Nothing may roll off the open end of our skid conveyor, yet skids must come in over the same spot. Design the sprung catch. Take y inward from the end, z from the floor.

- Runners 50 wide pass at z 500, with 45° lead-ins.
- The catch swings on a 25 mm pin at y 68, z 444, between cheeks 40 apart.
- A beam lies below, y 8 to 84, top at z 418.5, its edges rounded to a radius of 12.7; it can serve as the rest.
- A 16 mm spring pushes up at y 106 from z 392, and is 59 long at rest. An 11 mm peg inside it, top at z 433, limits the swing.
- A trolley frees the catch by lifting its front at about y 0.

A returning skid can push with 1.6 kN. Allow 10 of overhang past the end. One per conveyor, twenty a year.

The catch is a lever with a ramp toward the open end, rising from y 52, z 475 to a tip at z 520. An arriving runner presses it down against the spring.

The back must not do the same. The tip therefore stands 76 above the pin but only 58 behind it. A 45° lead-in pushes equally down and outward, which leaves 18 mm of lever turning the tip up. The flat heel, y 17 to 40, then bears on the beam. A square runner end gives 1.6 kN × 76 mm = 122 N·m the same way.

At the peg, 23.5° down, the tip lies 7.8 under the runners. The front reaches to y −6 for the trolley.

It is milled from S355 plate, 38.1 thick, which leaves 1.9 between the cheeks. The bore is 25.1. A 24 mm pocket from below, 5 deep, holds the spring's top and gives the peg room as the pawl tilts.

The model, in build123d:

```python
"""Pawl. The ramp faces the free end. The tip stands further over the pin than behind it, so a skid that runs back, even with a lead-in of 45 degrees,
presses the heel onto the dock beam. It can sink 7.8 under a runner before it meets its peg. A docked trolley lifts the nose to let a skid off.
The brief's y and z are x and y here; z runs across the pawl's thickness, from one face."""

from build123d import *

LEAD_IN = 0.6
FRAME_TOP = 482
END_TUBE = 63.5
END_Z = FRAME_TOP - END_TUBE
PAWL_W = 38.1
PAWL_Y = 68
PAWL_Z = 444
PAWL_TIP, PAWL_LAND, PAWL_RAMP = (126, 520), 4, (52, 475)  # to stand over a runner's lead-in
PAWL_NOSE, PAWL_HEEL, PAWL_BELLY, PAWL_CHIN = [(8, 456), (-6, 444), (-6, 420), (4, 410)], (14, 40), [(PAWL_Y, 421), (84, 428)], (93, 446)
SPRING_Y = 106
SPRING_TOP = 451
SPRING_POCKET = 24
PIN_D = 25
Y = Vector(0, 1, 0)
Z = Vector(0, 0, 1)
ON_FLOOR = (Align.CENTER, Align.CENTER, Align.MIN)


def bosses(starts, way, d, length, mode=Mode.ADD):
    with Locations([Plane(start, z_dir=way) for start in starts]):
        Cylinder(d / 2, length, align=ON_FLOOR, mode=mode)


def holes(starts, way, d, length):
    if starts:
        bosses(starts, way, d, length, Mode.SUBTRACT)


def turned(points):
    """A half section of (radius, z) points, revolved about z."""
    with BuildPart() as piece:
        with BuildSketch(Plane.XZ):
            with BuildLine():
                Polyline(points, close=True)
            make_face()
        revolve(axis=Axis.Z)
    return piece.part


def flank(r, z0, z1, edge):
    """A cylinder's line, chamfered at both ends: toward the axis, or with a negative edge away from it."""
    return [(r - edge, z0), (r, z0 + abs(edge)), (r, z1 - abs(edge)), (r - edge, z1)] if edge else [(r, z0), (r, z1)]


def seat(centre, d, length):
    """A reamed or bored hole along z, with a lead-in at each end."""
    with Locations(centre):
        add(turned([(0, 0), *flank(d / 2, 0, length, -LEAD_IN), (0, length)]), mode=Mode.SUBTRACT)


def outline(points, radius=0.0):
    with BuildSketch() as sketch:
        with BuildLine():
            Polyline(points, close=True)
        make_face()
        if radius:
            fillet(sketch.vertices(), radius)
    return sketch.sketch


def flat(shape, t, *drilled, seats=()):
    """A plate on z = 0; drilled: (diameter, centres); seats: (diameter, centre)."""
    with BuildPart() as piece:
        extrude(shape, amount=t, dir=Z)
        for d, centres in drilled:
            holes([(x, y, 0) for x, y in centres], Z, d, t)
        for d, centre in seats:
            seat(centre, d, t)
    return piece.part


PAWL_BORE = PIN_D + 0.1


def pawl_outline():
    tip, top = PAWL_TIP
    with BuildSketch() as sketch:
        add(outline([(tip - PAWL_LAND, top), PAWL_RAMP, *PAWL_NOSE, *((y, END_Z) for y in PAWL_HEEL), *PAWL_BELLY, PAWL_CHIN, (tip, PAWL_CHIN[1]), PAWL_TIP]))
        fillet(sketch.vertices().sort_by_distance(PAWL_TIP)[2:], 7)
        fillet(sketch.vertices().sort_by_distance(PAWL_TIP)[:2], 1.5)
    return sketch.sketch


with BuildPart() as piece:
    add(flat(pawl_outline(), PAWL_W, seats=[(PAWL_BORE, (PAWL_Y, PAWL_Z))]))
    holes([(SPRING_Y, SPRING_TOP, PAWL_W / 2)], -Y, SPRING_POCKET, SPRING_TOP - END_Z)

result = piece.part
```
